This arm turns a hand winch. It fits a 12.7 mm square with corners rounded to 15.9 mm and rests on a 2 mm plate that is welded to it and lies on the shaft's shoulder; an M12 nut clamps it. The plate reaches 14 mm along the arm. The grip's pin is riveted in at 180 mm radius, with a tail of 9.85 mm. A second shaft, 54 mm away and parallel, ends 24 mm beyond the level of the shoulder, where its chamfer leaves it 9.4 mm across, and the arm must sweep over it. Each shaft can float endwise by about 0.4 mm. At worst the hand pushes with 275 N, 48 mm outside the arm's outer face. The winch stands outdoors, and 20,000 arms are made a year.

Sweeping over the other shaft decides the shape. The arm starts flat on its seat, then steps out by 24 mm at 45° and runs on parallel. Its underside then lies 2 mm above the other shaft's end, but at the arm's edges the rounding of the upper bend leaves only about 1.5 mm. That still covers the float of both, 0.8 mm together.

It is 5 mm S355, 23 mm wide, pierced, trimmed and bent in a progressive die, then welded to the plate. It is zinc plated only after that, as welding over zinc gives off harmful fumes and makes porous welds. Just beyond the plate, the push bends the arm by 275 × 166 mm = 46 Nm, or 104 MPa, and the overhanging grip twists it by 275 × 75 mm = 21 Nm, or 123 MPa. Even if both peaks met, the sum would be about 240 MPa.

The bends have a 10 mm inner radius, twice the thickness. The first starts about 10 mm from the square hole, so the hole keeps its shape. The hole has 0.15 mm of play for changing shafts by hand. The pin's hole is 10 mm, and the end around it is fully rounded.

CAD program (CadQuery, mm):

```python
"""Crank arm. z = 0 is its underside at the seat, 2 mm beyond the shaft's shoulder."""

from math import radians, sqrt, tan
import cadquery as cq

BORE = 16
FLATS = 12.7
CRANK_R = 180
ARM_W = 23
ARM_T = 5
ARM_TAIL = 15
ARM_NOSE = 12
END_R = 25
ARM_KNEE, ARM_OFFSET, ARM_SLOPE, ARM_BEND, SEAT_PLAY = 22, 24, 45, 10, 0.15
GRIP_PIN_HOLE = 10


def seat_hole():
    """The hole that takes a shaft's square."""
    square = cq.Workplane("XY").rect(FLATS + SEAT_PLAY, FLATS + SEAT_PLAY).extrude(2 * ARM_OFFSET)
    return cq.Workplane("XY").circle((BORE + SEAT_PLAY) / 2).extrude(2 * ARM_OFFSET).intersect(square)


def arm_outline(reach=CRANK_R):
    half = ARM_W / 2
    tail = -ARM_TAIL + END_R - sqrt(END_R**2 - half**2)
    nose = reach + ARM_NOSE - half
    return (
        cq.Workplane("XY")
        .moveTo(tail, half)
        .threePointArc((-ARM_TAIL, 0), (tail, -half))
        .lineTo(nose, -half)
        .threePointArc((nose + half, 0), (nose, half))
        .close()
        .extrude(2 * ARM_OFFSET)
        .edges("|Z")
        .edges("<X")
        .fillet(ARM_T / 2)
    )


outline, hole, mid = arm_outline(), seat_hole(), ARM_T / 2

top = ARM_KNEE + ARM_OFFSET / tan(radians(ARM_SLOPE))
miter = mid * tan(radians(ARM_SLOPE / 2))
knee_under, knee_over = (ARM_KNEE + miter, 0), (ARM_KNEE - miter, ARM_T)
top_under, top_over = (top + miter, ARM_OFFSET), (top - miter, ARM_OFFSET + ARM_T)

arm = (
    cq.Workplane("XZ")
    .polyline([
        (-ARM_W, 0), knee_under, top_under, (CRANK_R + ARM_W, ARM_OFFSET),
        (CRANK_R + ARM_W, ARM_OFFSET + ARM_T), top_over, knee_over, (-ARM_W, ARM_T),
    ])
    .close()
    .extrude(ARM_W, both=True)
)
for (x, z), radius in [
    (knee_over, ARM_BEND),
    (top_under, ARM_BEND),
    (knee_under, ARM_BEND + ARM_T),
    (top_over, ARM_BEND + ARM_T),
]:
    arm = arm.edges("|Y").edges(cq.selectors.NearestToPointSelector((x, 0, z))).fillet(radius)

pin_hole = cq.Workplane("XY").center(CRANK_R, 0).circle(GRIP_PIN_HOLE / 2).extrude(2 * ARM_OFFSET)

result = arm.intersect(outline).cut(hole).cut(pin_hole)
```
